- End plate of a robot joint's motor. Datum: the motor frame's rear face; plus is rearward.
- Frame: Ø122.6 outside, Ø110 bore, three M3 threads on Ø116.3.
- Shaft bearing, Ø42 outside, from −2 to 5. It must slide, pushed forward by a wave spring that gives 150 N at 1 mm high.
- Locking solenoid, M10×1 nose 15.9 mm long, 33 mm from the axis. The nose must end 1 mm from a brake star whose face lies at −9.9. Its pin takes 4.3 Nm.
- Three M3 posts for a circuit board on Ø72. Two encoder read heads, 24.9 mm from the axis, with two M2 screws each.
- An 8×18 mm metal block, 27.5 mm from the axis, brings the board's heat here.
- Three 3.1 mm motor wires leave at a radius of 52 mm, spread over 30°, with their lugs already crimped on.
- 3,000 a year.

The solenoid sets the thickness: its nose is 15.9 mm long and must end at −8.9, so the plate's rear face lies at 7. That also suits the bearing, which ends at 5: 1 mm for the spring and a 1 mm lip behind it make 7.

I turn the plate from 6061-T6, which leads the board's heat into the frame, and then drill and mill it. A Ø110 spigot, 2 mm long, centres it in the frame. The bearing's bore is 0.01 mm over size on the diameter, so the outer ring can slide.

At the brake's 4.3 Nm the pin pushes sideways with 4.3 / 0.033 = 130 N, which the M10×1 thread takes over the plate's full 9 mm. The heat block sits in a slot 1 mm deep.

The wires can't be threaded through a hole with their lugs on. A notch 33 mm wide, open at the rim, lets them be laid in from the side.

The model, in CadQuery:

```python
"""Rear plate L. The motor frame's rear face, the brief's datum, lies at z = 114.9 here, and +Z points rearward."""

import math
import cadquery as cq

gear_circle, screw = 66, 5
stator, bearing, ring = 55, 21, 21
z_brake = 102
pin_circle, post_circle = 33, 36
lock_thread = 10
lead, lead_exit, notch = 3.1, 52, 33  # wiring

PITCH = {2: 0.4}
CLEAR = {3: 3.4}
LEAD_IN = 0.5
TIGHT = 0.01  # a side, on press fits; this plate's sliding bearing has half of it as play
BEARING_WIDTH, LIP_HEIGHT = 7, 1.8
PRELOAD_SPRING = 1
PLATE_LIP = 1
DISC, LINING, STAR, WAVE_SPRING, NUT, NUT_ROOM = 1, 1, 1.5, 1.6, 3, 1.3
PLATE_SPIGOT = 2
PLATE_SCREW = 3
NOTCH_CORNER = 3
READ_GAP = 0.4
READ_HEAD, READ_SCREWS = (7, 16, 2.5), 11
HEAT_BLOCK = (8, 18, 10)
HEAT_BLOCK_AT = 27.5
HEAT_SEAT = (8.2, 1)
PLATE_SCREW_ANGLE, POST_ANGLE, SOLENOID_ANGLE, READ_ANGLES = 75, 60, 270, (135, 225)

# what follows from the sizes above
frame = gear_circle - screw / 2 - 2.2
plate_circle = (stator + frame) / 2
lip = bearing - LIP_HEIGHT
read_circle = ring + READ_GAP + READ_HEAD[0] / 2
z_collar = z_brake - 0.5
z_star = z_collar + DISC + LINING
z_spring = z_star + STAR + LINING + DISC
z_nut = z_spring + WAVE_SPRING
z_bearing = z_nut + NUT + NUT_ROOM
z_hub = z_bearing + BEARING_WIDTH
z_plate = z_hub + PRELOAD_SPRING + PLATE_LIP
notch_floor = lead_exit - lead / 2 - 4


def tapped(d, depth):
    """A blind thread downward from z = 0, with its tap drill and the drill's point."""
    core, end = (d - PITCH[d]) / 2, -depth - 2 * PITCH[d]
    return (
        cq.Workplane("XZ")
        .polyline([
            (0, 0), (d / 2, 0), (d / 2, -depth), (core, -depth),
            (core, end), (0, end - core * math.tan(math.radians(20))),
        ])
        .close()
        .revolve(360, (0, 0, 0), (0, 1, 0))
        .val()
    )


def polar(radius, angle, side=0):
    """The point at a radius and an angle, moved sideways by side."""
    a = math.radians(angle)
    return (radius * math.cos(a) - side * math.sin(a), radius * math.sin(a) + side * math.cos(a))


face, seat, bore = z_bearing + PLATE_SPIGOT, z_hub + PRELOAD_SPRING, bearing + TIGHT / 2
plate = (
    cq.Workplane("XZ")
    .polyline([
        (bore + LEAD_IN, z_bearing),
        (stator - 0.4, z_bearing), (stator, z_bearing + 0.4),
        (stator, face),
        (frame - 0.3, face), (frame, face + 0.3),
        (frame, z_plate - 0.3), (frame - 0.3, z_plate),
        (lip + 0.3, z_plate), (lip, z_plate - 0.3),
        (lip, seat),
        (bore, seat), (bore, z_bearing + LEAD_IN),
    ])
    .close()
    .revolve(360, (0, 0, 0), (0, 1, 0))
)

top = cq.Workplane("XY", origin=(0, 0, z_plate))
read_screw = tapped(2, 4.5)
read_screws = [polar(read_circle, angle, side * READ_SCREWS / 2) for angle in READ_ANGLES for side in (-1, 1)]

plate = plate.copyWorkplane(top).polarArray(plate_circle, PLATE_SCREW_ANGLE, 360, 3).hole(CLEAR[PLATE_SCREW])
plate = plate.copyWorkplane(top).polarArray(post_circle, POST_ANGLE, 360, 3).hole(3)
plate = plate.copyWorkplane(top).pushPoints(read_screws).cutEach(lambda loc: read_screw.moved(loc), True)
plate = plate.copyWorkplane(top).pushPoints([polar(pin_circle, SOLENOID_ANGLE)]).hole(lock_thread)

# the motor's wires are laid in from the side, with their lugs or plug on
plate = plate.cut(
    cq.Workplane("XY")
    .box(frame, notch, z_plate - z_bearing, centered=(False, True, False))
    .edges("|Z and <X")
    .fillet(NOTCH_CORNER)
    .translate((notch_floor, 0, z_bearing))
)

plate = (
    plate.copyWorkplane(top)
    .center(HEAT_BLOCK_AT, 0)
    .slot2D(HEAT_BLOCK[1] + HEAT_SEAT[0], HEAT_SEAT[0], 90)
    .cutBlind(-HEAT_SEAT[1])
)

result = plate
```
